In a robot's first joint, a motor beside the axis drives a hollow reducer's input tube. This gear sits on that tube.

Heights count from the tube's flange face:
- The flange is 110 mm across, with six M6 threads, 10 mm deep, on a 92 mm circle. Above it the tube is 72 mm in diameter.
- A ball bearing, 70 by 90 mm, starts at 24 mm.
- The pinion has 24 teeth of module 2, 20° pressure angle, and lies 104 mm from the axis. Its teeth span from 2 mm below the flange face to 20 mm above.
- The housing bore round the gear is 172 mm.
- Peak torque on this gear is 75 N m, and it turns at up to 1,080 rpm, in grease, reversing all day.
- 200 a year.

Centre distance and pinion fix the teeth: 2 × 104 / 2 - 24 = 80, at module 2. The tip circle is 164 mm, which leaves 4 mm to the housing. I make the face 18 mm wide, so the pinion overlaps it by 2 mm at each side.

At 75 N m the teeth carry 75 / 0.08 = 940 N. That bends them with about 60 MPa, which is little. Wear from constant reversing decides the material: 16MnCr5, turned, drilled and hobbed soft, then case-hardened. The bore is ground afterwards, because hardening moves it and it centres the gear on the tube.

Screw heads standing on the 18 mm face would reach 24 mm and touch the bearing. So they sit in a recess 106 mm wide and 7 mm deep. The 11 mm left under the heads suits M6 × 20 screws, which enter the flange by 9 mm.

The part in CadQuery (millimetres):

```python
"""J1 centre gear."""

import math
import cadquery as cq

LEAD_IN = 0.5
CLEAR = {3: 3.4, 4: 4.5, 5: 5.5, 6: 6.6, 8: 9, 10: 11, 12: 13.5, 16: 18}
BACKLASH = 0.06
J1_MODULE = 2
J1_WHEEL = 80
J1_WHEEL_WIDTH = 18
J1_WHEEL_BORE = 72


def polar(radius, angle):
    return radius * math.cos(angle), radius * math.sin(angle)


def flank(module, teeth, radius, backlash):
    """Half the angle that a 20 degree involute tooth spans at a radius."""
    base, involute = module * teeth / 2 * math.cos(math.radians(20)), lambda a: math.tan(a) - a
    return (math.pi / 2 - backlash / module) / teeth + involute(math.radians(20)) - involute(math.acos(min(base / radius, 1)))


def spur_teeth(module, teeth, width, backlash=BACKLASH):
    root, tip = module * (teeth / 2 - 1.25), module * (teeth / 2 + 1)
    side = [(r, flank(module, teeth, r, backlash * module)) for r in (root, module * teeth / 2, tip)]
    pitch = 2 * math.pi / teeth
    outline = cq.Workplane("XY").moveTo(*polar(root, -side[0][1]))
    for k in range(teeth):
        rising = [polar(r, k * pitch - half) for r, half in side]
        falling = [polar(r, k * pitch + half) for r, half in side]
        if k:
            outline = outline.lineTo(*rising[0])
        outline = (
            outline.threePointArc(rising[1], rising[2])
            .lineTo(*falling[2])
            .threePointArc(falling[1], falling[0])
        )
    return outline.close().extrude(width)


seat, floor = 106 / 2, J1_WHEEL_WIDTH - 7
bore = J1_WHEEL_BORE / 2
recess = (
    cq.Workplane("XZ")
    .polyline([
        (0, J1_WHEEL_WIDTH),
        (seat + LEAD_IN, J1_WHEEL_WIDTH),
        (seat, J1_WHEEL_WIDTH - LEAD_IN),
        (seat, floor),
        (bore + LEAD_IN, floor),
        (bore, floor - LEAD_IN),
        (bore, 0),
        (0, 0),
    ])
    .close()
    .revolve(360, (0, 0), (0, 1))
)

result = (
    spur_teeth(J1_MODULE, J1_WHEEL, J1_WHEEL_WIDTH)
    .cut(recess)
    .faces(">Z")
    .workplane(origin=(0, 0, 0))
    .polarArray(92 / 2, 0, 360, 6)
    .hole(CLEAR[6])
)
```
